A spring pushes a locking pin into a turntable; the operator pulls it out with a T handle at the deck's edge. This part, fixed to the steel deck tube there, must stop the handle when the pin is home, and hold it out when wanted, so that both hands are free to turn the deck.

- A 10 mm rod comes square out of the tube's face. Its cross handle is 12 mm round and 100 long.
- With the pin home, the handle's near side is 23 mm from the tube's face.
- The pin is free after 18 mm of pull; 26 mm is available.
- The spring pulls the handle inward with 45 to 85 N.
- The parked handle must not shake back while driving.
- Gloves, mud and rain; 150 a year.

Two rests at different depths, a quarter turn apart, do both jobs. The part is a 22 mm round bar of S235, 46 long, with an 11 mm bore for the rod. It is drilled, slotted and grooved on the mill, then welded to the tube and painted with the deck.

A 12.5 slot, with its floor 23 from the tube, takes the handle when the pin is home and keeps it from turning. Each prong beside it is 4.75 thick, plenty for 85 N.

Across the prongs' ends runs a groove 8 wide and 2 deep. The 12 mm handle sinks 1.5 into it, so it must climb out before it can turn back. There the pin stands 21.5 out, 3.5 more than it needs. Turning the handle over the prongs takes 23 of the 26 available.

CAD program (CadQuery, mm):

```python
"""Lock fork."""

import cadquery as cq

ROD_D = 10
HANDLE_D = 12
HANDLE_X = -699
PRONG_D, PRONG_L, PRONG_SLOT = 22, 46, 12.5
PARK_W, PARK_DEPTH = 8, 2  # a groove across the prongs keeps the handle parked
DECK_L = 1340
CLEAR = {3: 3.4, 4: 4.5, 5: 5.5, 6: 6.6, 8: 9, 10: 11, 12: 13.5, 16: 17, 20: 21}

PRONG_FLOOR = -HANDLE_X - HANDLE_D / 2 - DECK_L / 2

slot = cq.Workplane("XY", origin=(0, 0, PRONG_FLOOR)).box(
    2 * PRONG_D, PRONG_SLOT, PRONG_L - PRONG_FLOOR, centered=(True, True, False)
)
groove = cq.Workplane("XY", origin=(0, 0, PRONG_L - PARK_DEPTH)).box(
    PARK_W, 2 * PRONG_D, PARK_DEPTH, centered=(True, True, False)
)

fork = (
    cq.Workplane("XY")
    .circle(PRONG_D / 2)
    .extrude(PRONG_L)
    .faces(">Z")
    .edges()
    .chamfer(1)
    .faces(">Z")
    .workplane()
    .hole(CLEAR[ROD_D])
    .cut(slot)
    .cut(groove)
)

result = fork
```
